A soap pump's piston slides 10 mm down a moulded cylinder and back, 10,000 times. Measured down from the underside of the stem's 12.4 mm flange, with the pump at rest, the cylinder is 13.99 mm across at zero and narrows by 0.5° a side. A 1.5 mm air vent has its centre at 3 mm; it must be sealed off above and below at rest, and be open to the space above the piston when the pump is down. The stem's foot is 7.5 mm at the flange, tapers by 0.6° a side and is 7 mm long. A spring, 10 mm outside, pushes up at 5.6 mm with 7.6 to 16.1 N, and must overcome the piston's friction. Soap below reaches 6 bar. The yearly need is 300,000.

Soft LDPE lets thin lips follow a tapered bore that PP would drag on. Two skirts stand on a 1.2 mm web. Only their flared ends touch, on bands 0.3 mm high at the two ends of the 10 mm piston, with the vent between them. The lower lip points down, so pressure spreads it against the wall.

Each lip is 0.15 mm larger than the bore at its resting height. Full stroke raises that to 0.32 mm, so the lips thin from 0.8 to 0.3 mm over their last 1.5 mm to keep the friction low. Between them the waist is 13.3 mm and stays clear of the wall.

The hub is 0.3 mm tight on the foot over 5.6 mm, and the spring pushes the web up, so the hub stays against the flange. The mould's gate is on the hub and its side jaws form the waist and the lips' flared backs, as far as the 0.3 mm bands, which keeps scars and the jaws' split lines off the bands. The jaws end at the bands' inner edges, and must close there without flash.

The model, in FreeCAD:

```python
"""Piston. Two springy skirts on a web, which touch only with their thin flared lips: the lower holds the pressure, the upper shuts the vent.

Origin: the end of the lower lip, 10 mm below the underside of the stem's flange, with z up. PISTON_Z, STOP_Z (that underside) and bore() count from the housing's lower end instead.
"""

from math import radians, tan
import FreeCAD as App
import Part
from FreeCAD import Vector

WALL, ROOT_R = 1.2, 0.4  # mouldings, and their inside corners
DRAFT = 0.6  # degrees, on moulded walls
BORE_DRAFT = 0.5  # degrees, in the cylinder: the least that the mould takes
SOCKET_H = 14
STEP_H = 12
BORE_D = 13.4
PISTON_Z, PISTON_H, HUB_D, HUB_GRIP = 51, 10, 9.6, 0.3
LIP_L, LIP_ROOT, LIP_TIP, LIP_BAND, LIP_GRIP, WAIST_D = 1.5, 0.8, 0.3, 0.3, 0.075, 13.3
FOOT_D = 7.5
BARREL_Z = SOCKET_H + STEP_H
FLOOR_Z = BARREL_Z + WALL
STOP_Z = PISTON_Z + PISTON_H
WEB_Z = (PISTON_H - WALL) / 2


def drafted(d, length, draft=DRAFT):
    """The diameter that d reaches over a length of draft; a negative length narrows it."""
    return d + 2 * tan(radians(draft)) * length


def bore(z):
    """The cylinder's diameter at a height above the housing's lower end."""
    return drafted(BORE_D, z - FLOOR_Z, BORE_DRAFT)


def turned(*rows):
    """Sketches a half section through (diameter, height) rows and revolves it about z."""
    points = [(0, rows[0][1]), *[(d / 2, z) for d, z in rows], (0, rows[-1][1])]
    outline = Part.makePolygon([Vector(x, 0, z) for x, z in points + points[:1]])
    return Part.Face(outline).revolve(Vector(0, 0, 0), Vector(0, 0, 1), 360)


def taper(d, start, end, way=-1):
    """Rows of a drafted round that is d across at its start, and narrows (or, with way 1, widens) to its end."""
    return (d, start), (drafted(d, way * abs(end - start)), end)


lower, upper, web = bore(PISTON_Z) + 2 * LIP_GRIP, bore(STOP_Z) + 2 * LIP_GRIP, WEB_Z + WALL
piston = turned((lower, 0), (lower, LIP_BAND), (WAIST_D, LIP_L), (WAIST_D, PISTON_H - LIP_L), (upper, PISTON_H - LIP_BAND), (upper, PISTON_H))
piston = piston.cut(turned((lower - 2 * LIP_TIP, 0), *taper(WAIST_D - 2 * LIP_ROOT, LIP_L, WEB_Z)))
piston = piston.cut(turned((upper - 2 * LIP_TIP, PISTON_H), *taper(WAIST_D - 2 * LIP_ROOT, PISTON_H - LIP_L, web)))
piston = piston.fuse(turned(*taper(HUB_D, PISTON_H, web, 1))).removeSplitter()  # hub
roots = [e for e in piston.Edges if min(abs(e.CenterOfMass.z - WEB_Z), abs(e.CenterOfMass.z - web)) < 0.01]
piston = piston.makeFillet(ROOT_R, roots)
piston = piston.cut(turned(*taper(FOOT_D - HUB_GRIP, PISTON_H, WEB_Z)))

result = piston
Part.show(result)
```
